Close the ends of an oil-filled electronics canister that works at 70 m. The same cap is to serve both ends.

- Tube: 104 mm outside, 230 mm long, with a seat at each end of 83 mm, 12 mm deep, opening to 84.8 mm at its mouth. Four M5 threads on a 93 mm circle.
- A cable penetrator with an M24 × 1.5 thread, 20 mm long, goes through the middle.
- A tray 3 mm thick and 213.6 mm long lies 22 mm off the axis; the caps must hold its ends.
- One cap is clamped flat against an aluminium plate, which takes away most of the 20 W of heat.
- 7 bar from outside presses each cap inward with 3.8 kN.
- Sea water outside, dielectric oil inside, but for a gas cushion that gives the oil room to swell as it warms. Eight a year.

The outside pressure pushes the cap on to the tube, so the screws only hold it in place and the seal can be a plain O-ring on a spigot. The cap is turned from 6061-T6, which carries heat to the plate, and anodised.

The flange is 104 mm across and 12 mm thick, flat for the clamped end. The spigot is 82.9 mm and 11 mm long. Together they give the penetrator's 20 mm thread 23 mm of depth.

The groove is 4 mm wide with a floor of 78.2 mm, for a 78 × 3 O-ring. In the 83 mm seat the 3 mm cord has 2.4 mm of room, a 20% squeeze, and it fills about three quarters of the groove.

A slot 4 mm wide and 3 mm deep across the spigot's end takes the tray, so the tray needs no screws. Between two caps it has 0.4 mm of end play.

The model, in FreeCAD:

```python
"""Canister cap."""

import math

import FreeCAD as App
import Part
from FreeCAD import Vector

CAN_D = 104
CAN_PCD = 93
CAN_SEAT_D = 83
CAP_FLANGE = 12
CAP_SPIGOT = 11
O_RING = (78, 3)
TRAY, TRAY_Y, TRAY_SLOT = (62, 213.6, 3), -22, 3
CLEAR = {3: 3.4, 4: 4.5, 5: 5.5, 6: 6.6, 8: 9, 10: 11, 12: 13.5}


def polar(r, angle):
    """The place at radius r and that angle."""
    a = math.radians(angle)
    return Vector(r * math.cos(a), r * math.sin(a), 0)


def bolt_circle(d, first=45):
    return [polar(d / 2, first + 90 * k) for k in range(4)]


def drilled(d, depth, at):
    return Part.makeCylinder(d / 2, depth, at - Vector(0, 0, depth))


def block(x0, x1, y0, y1, z0, z1):
    return Part.makeBox(x1 - x0, y1 - y0, z1 - z0, Vector(x0, y0, z0))


def disc(d, z0, z1):
    return Part.makeCylinder(d / 2, z1 - z0, Vector(0, 0, z0))


ring_z = CAP_SPIGOT / 2
spigot = disc(CAN_SEAT_D - 0.1, 0, CAP_SPIGOT)
top_rim = [e for e in spigot.Edges if abs(e.CenterOfMass.z - CAP_SPIGOT) < 0.001]
spigot = spigot.makeChamfer(1, top_rim)
cap = disc(CAN_D, -CAP_FLANGE, 0).fuse(spigot).removeSplitter()

groove = disc(CAN_D, ring_z - 2, ring_z + 2).cut(disc(O_RING[0] + 0.2, ring_z - 2, ring_z + 2))
cap = cap.cut(groove)
cap = cap.cut(disc(24, -CAP_FLANGE, CAP_SPIGOT))
cap = cap.cut(block(-CAN_D / 2, CAN_D / 2, TRAY_Y - TRAY[2] / 2 - 0.5, TRAY_Y + TRAY[2] / 2 + 0.5, CAP_SPIGOT - TRAY_SLOT, CAP_SPIGOT))
for at in bolt_circle(CAN_PCD, 0):
    cap = cap.cut(drilled(CLEAR[5], CAP_FLANGE, at))

result = cap.removeSplitter()
Part.show(result)
```
